Eight battery cells, strapped into an 18 kg row, lie in a cast aluminium tub. I need the piece between row and tub: it carries the row's weight once the tub stands upright, and spreads the cells' heat into the tub's back.

The datum is the row's middle on the tub's back; x runs along the row, y up, z forward. The row is 407 mm long, with an 18 mm end plate centred at x = ±217.5. M6 bolts pass through the plates at y = ±75 into the tub.

Two steel straps form the row's underside at y = -81.3, at z = 21.5 to 37.5 and 70.5 to 86.5. The centre of mass is at z = 61. The next row's straps may begin at y = -83.7.

Soft heat pads, 35 mm wide, press along y = ±60. The back has a 74 mm round hollow at x = 72.5, y = 82.5 or -82.5. Make 80,000 a year.

Only 2.4 mm is free between one row and the next, so the support is an angle of 1.5 mm sheet. 5052-H32 aluminium conducts heat well and takes the bend. The blank is pierced and cut in a die, and the shelf is bent on a brake.

The back leg lies on the tub under both heat pads. Where a pad crosses the hollow, the sheet holds it up and leads its heat sideways to solid metal.

The shelf reaches z = 104, past both straps, so the row rests on both. With no help from the bolts, the shelf carries 177 N, 58 mm in front of the bend: 177 x 58 / 153 mm³ = 67 MPa, which 5052-H32 bears without setting. But it would then sag 177 x 58³ / (3 x 70,000 MPa x 114 mm⁴) = 1.4 mm at the centre of mass, and the next row's straps may begin 0.9 mm below it. So the shelf is only a backstop, and the bolts must be tight before the tub is stood up. At a friction of 0.15, the four hold the row with 177 / 0.15 / 4 = 295 N between plate and ear at each, and a tightened M6 bolt gives several kN.

Ears at both ends bring the back leg to 453 mm and lie under the end plates, with 6.6 mm holes for the bolts. The plates and the heat pads thus stand on the same sheet. A 3 mm relief parts each ear from the bend, so the ears stay flat.

CAD program (build123d, mm):

```python
"""Tier support. An angle: the back leg leads the cells' heat into the tub, and the shelf is a backstop under the tier, which its tight bolts hold up."""

from build123d import *

CLEAR = {3: 3.4, 4: 4.5, 5: 5.5, 6: 6.6, 8: 9}  # ISO 273 clearance holes
CELLS = 8
CELL_L = 160
CELL_T = 50
SEPARATOR_T = 1
SIDE_SHEET_T = 0.25
END_PAD_SET = 5
CELL_PITCH = CELL_T + SEPARATOR_T
ROW_L = CELLS * CELL_PITCH - SEPARATOR_T  # cells are graded so that a row is within 1 of this
STRAP_PLAY = 0.25
ROW_W = CELL_L + 2 * (SIDE_SHEET_T + STRAP_PLAY)
END_T = 18
END_BOLTS = 150
END_X = ROW_L / 2 + END_PAD_SET + END_T / 2
STRAP_T = 0.8
SUPPORT_T, SUPPORT_SHELF, SUPPORT_RELIEF = 1.5, 104, 3
KEEPER_W = 12
SIDES = (-1, 1)


def outline(*points):
    """A closed polygon that faces +z, whichever way round its points run."""
    turn = sum(a[0] * b[1] - b[0] * a[1] for a, b in zip(points, points[1:] + points[:1]))
    with BuildSketch() as shape:
        Polygon(*(points if turn > 0 else points[::-1]), align=None)
    return shape.sketch


def folded(points, t):
    """Section of sheet t thick along a middle line, bent to an inner radius of t."""
    line = [Vector(*p) for p in points]
    ways = [(b - a).normalized() for a, b in zip(line, line[1:])]
    left, right, bends = [], [], []
    for p, a, b in zip(line, ways[:1] + ways, ways + ways[-1:]):
        out = Vector(-a.Y - b.Y, a.X + b.X) * (t / 2 / (1 + a.dot(b)))
        left.append(p + out)
        right.append(p - out)
        if abs(turn := a.cross(b).Z) > 1e-6:
            bends += [(p + out, t if turn > 0 else 2 * t), (p - out, 2 * t if turn > 0 else t)]
    with BuildSketch() as section:
        add(outline(*[(p.X, p.Y) for p in right + left[::-1]]))
        for corner, r in bends:
            fillet(section.vertices().sort_by_distance(corner)[0], r)
    return section.sketch


shelf, ear = -ROW_W / 2 - STRAP_T - SUPPORT_T / 2, (END_BOLTS + KEEPER_W) / 2
with BuildPart() as part:
    with BuildSketch(Plane.YZ):
        add(folded([(ear, SUPPORT_T / 2), (shelf, SUPPORT_T / 2), (shelf, SUPPORT_SHELF)], SUPPORT_T))
    extrude(amount=ROW_L / 2, both=True)
    fillet(part.edges().filter_by(Axis.Y).group_by(Axis.Z)[-1], 3)
    with BuildSketch() as ears:  # under the end plates, with a relief beside the bend
        RectangleRounded(2 * END_X + END_T, 2 * ear, 3)
        with Locations((0, -ear)):
            Rectangle(ROW_L + 2 * SUPPORT_RELIEF, 2 * SUPPORT_RELIEF, mode=Mode.SUBTRACT)
        fillet([v for v in ears.vertices() if abs(v.X) < END_X], 1)
    extrude(amount=SUPPORT_T)
    fillet([part.edges().sort_by_distance((s * ROW_L / 2, SUPPORT_RELIEF - ear, SUPPORT_T / 2))[0] for s in SIDES], 1)
    with GridLocations(2 * END_X, END_BOLTS, 2, 2):
        Hole(CLEAR[6] / 2)

result = part.part
```
